A small push button on a game controller needs a fixed body that can be pushed into its panel by hand and guides the moving cap. The panel is 3.7 mm thick, give or take 0.3, with a 24.1 mm hole in a flat 26.6 mm wide; measured from that flat, the cap's skirt ends 14 below at rest, is 18.8 mm across there and widens upward by 0.6 degrees a side, must stop after 2.5 mm of travel, and has two opposite hooks, 4.6 wide, that reach a radius of 10.2 with their upper faces 11.5 below. Midway between the hooks the skirt has two notches, 7 mm wide at its end and 6.7 at their top, which reach up to the level of the flat at rest and leave room for panel snaps. A bought switch, with an 11 mm square body whose underside lies 16.5 below, has a 9 mm square neck with barbs that catch 1.5 mm further down; 30,000 a year are needed, for indoor use.

The body is a cup with a rim, moulded in polycarbonate, which is tough enough for snap tabs and takes a polished bore. The rim is 26 mm across and fits the flat. The cup is 23.9 mm outside, and its bore is 19.0 at the floor and widens by 0.6 degrees a side, which leaves the skirt 0.25 mm of play at rest and 0.2 when pressed.

Two tabs 6 mm wide, rooted near the floor, hold the panel. Sloping faces at their tips pull the rim down on panels from 3.4 to 4.0 mm, and a ledge below locks them. Going in, a tab bends about 0.7 mm over 11.8. It is curved across its width, so its inner corners lie 1.08 from the neutral axis: 3 × 1.08 × 0.7 / 11.8² = 1.6 per cent strain.

The floor lies 16.5 mm down, so the skirt lands on it after 2.5 mm. It is 1.5 thick with a 9.2 mm square hole, into which the switch snaps. Two windows end 11.5 mm down, where they stop the cap's hooks.

The part in OpenSCAD (millimetres):

```openscad
// Start housing.

$fn = 96;

DRAFT = 1;
FINE_DRAFT = 0.6;
PLAY = 0.2;
PANEL = 3.7;  // thickness of the panel that the tabs grip
START_D = 24;
CAP_TOP = 6.5;
RIM_LAND = 0.7;
CUP_FLOOR = -16.5;
CUP_END = -18;
HOOK_Z = -11.5;
TAB_W = 6;
LEG_W = 4.6;
BARB = 0.7;
SWITCH_NECK = 9;

d = START_D;
rim = 13;
rim_h = 1.6;

r = d / 2;
root = CUP_FLOOR + 0.5;
ramp = [0.6 - PANEL, -0.3 - PANEL];
cup_r = (d - 0.1) / 2;
bore_r = (d - 5) / 2;
eps = 0.01;

// points of the clockwise arc from p to q
function arc(p, q, radius, n = 16) =
    let (
        v = q - p,
        l = norm(v),
        c = (p + q) / 2 + [v[1], -v[0]] / l * sqrt(radius * radius - l * l / 4),
        a = atan2(p[1] - c[1], p[0] - c[0]),
        b = atan2(q[1] - c[1], q[0] - c[0])
    )
    [for (i = [0:n]) let (t = a + (b - a) * i / n) c + radius * [cos(t), sin(t)]];

module tabs() {
    intersection() {
        rotate_extrude()
            polygon([
                [r - 3.2, root - eps], [r - 1, root - eps], [r - 1, ramp[1] - 5],
                [r + BARB, ramp[1] - 0.5], [r + BARB, ramp[1]],
                [r + BARB / 2, ramp[1]], [r - BARB / 4, ramp[0]], [r - 3.2, ramp[0]]
            ]);
        translate([-d, -TAB_W / 2, root - eps])
            cube([2 * d, TAB_W, -root]);
    }
}

module body() {
    rotate_extrude()
        polygon(concat(
            [[0, rim_h]],
            arc([r - 1.6, rim_h], [rim, RIM_LAND], 4),
            [
                [rim, 0],
                [cup_r, 0],
                [cup_r + CUP_END * tan(FINE_DRAFT), CUP_END],
                [0, CUP_END]
            ]
        ));
}

// windows for the tabs, and for the plunger's hooks and the gate mark under one of them
module tab_windows() {
    h = ramp[0] + 1.2 - root;
    for (x = [-(r - 1.5), r - 1.5])
        translate([x, 0, root + h / 2])
            cube([5, TAB_W + 2.4, h], center = true);
}

module hook_windows() {
    size = [LEG_W + 1, 5.5];
    h = HOOK_Z - CUP_END + eps;
    for (y = [-(r - 1.75), r - 1.75])
        translate([0, y, CUP_END - eps])
            linear_extrude(height = h, scale = [for (s = size) 1 - 2 * h * tan(DRAFT) / s])
                square(size, center = true);
}

module cup_bore() {
    rotate_extrude()
        polygon([
            [0, CUP_FLOOR], [bore_r, CUP_FLOOR],
            [bore_r + (CAP_TOP - CUP_FLOOR) * tan(FINE_DRAFT), CAP_TOP], [0, CAP_TOP]
        ]);
}

module switch_hole() {
    translate([0, 0, (CUP_END + CUP_FLOOR) / 2])
        cube([SWITCH_NECK + PLAY, SWITCH_NECK + PLAY, CUP_FLOOR - CUP_END + 2 * eps], center = true);
}

difference() {
    union() {
        difference() {
            body();
            tab_windows();
            hook_windows();
        }
        tabs();
    }
    cup_bore();
    switch_hole();
}
```
